A resistor bank of at most 25 kg rests on four insulators, two on each of a pair of cross members inside a ventilated outdoor cabinet. From the member's middle, the insulators stand at ±273 mm on one M8 bolt each from below, and press down with 61 N each, or 125 N when the cabinet is hoisted roughly. The member lies on two level rail flanges that reach in to ±354.5 mm, with M6 fixings at ±370 mm and the rails' upright faces at ±402.5 mm; below rail level the space between the flanges is free for 90 mm. The yearly need is 300.

The load is small but the span is 740 mm. A flat strip of 80 x 3 mm would sag about 11 mm under the bank's weight alone. With two 35 mm flanges turned down, the section is over 200 times as stiff and the sag disappears.

I cut it by laser from 3 mm galvanised sheet and make two bends. Inside the cabinet the zinc needs no paint, and bare metal helps the earth contact.

The flanges stop at ±350.5 mm, 4 mm short of the rails, and the flat web runs on to ±386 mm to lie on them. That tongue is the weakest section: 125 N x 19.5 mm on 68 x 3 mm gives 24 MPa.

The rail fixings are slots of 12 x 7.5 mm along the member, which take up the spread between the rails. The insulators have plain 9 mm holes.

The part in CadQuery (millimetres):

```python
"""Cross channel, drawn upside down: the insulators stand on the face at z = 0, and the flanges point to +z."""

import cadquery as cq

DEPTH = 813
SHEET = 2  # every bend has an inside radius of one thickness
KNEE = 2 * SHEET
RAIL_FLANGE = 50
M6_HOLE = 7.5
M8_HOLE = 9
TUBE_L = 400
END_L = 36
MICA_T = 1
FRAME_Y = TUBE_L / 2 + END_L + MICA_T
FRAME_BOLT = 36
POST_Y = FRAME_Y + FRAME_BOLT
CHANNEL_W, DECK_T, DECK_L, DECK_FLANGE, DECK_BOLT_Y, DECK_SLOT = 80, 3, 772, 35, 370, 12
DECK_SPAN = DEPTH - 2 * (SHEET + RAIL_FLANGE + KNEE)
BASE = (True, True, False)

inside = (
    cq.Workplane("XY", origin=(0, 0, DECK_T))
    .box(CHANNEL_W - 2 * DECK_T, DECK_SPAN, DECK_FLANGE, centered=BASE)
    .edges("|Y and <Z")
    .fillet(DECK_T)
)

channel = (
    cq.Workplane("XY")
    .box(CHANNEL_W, DECK_SPAN, DECK_FLANGE, centered=BASE)
    .edges("|Y and <Z")
    .fillet(2 * DECK_T)
    .cut(inside)
    .union(cq.Workplane("XY").box(CHANNEL_W - 4 * DECK_T, DECK_L, DECK_T, centered=BASE))
)

channel = (
    channel.copyWorkplane(cq.Workplane("XY"))
    .pushPoints([(0, -DECK_BOLT_Y), (0, DECK_BOLT_Y)])
    .slot2D(DECK_SLOT, M6_HOLE, 90)
    .cutBlind(DECK_T)
    .pushPoints([(0, -POST_Y), (0, POST_Y)])
    .circle(M8_HOLE / 2)
    .cutBlind(DECK_T)
)

result = channel
```
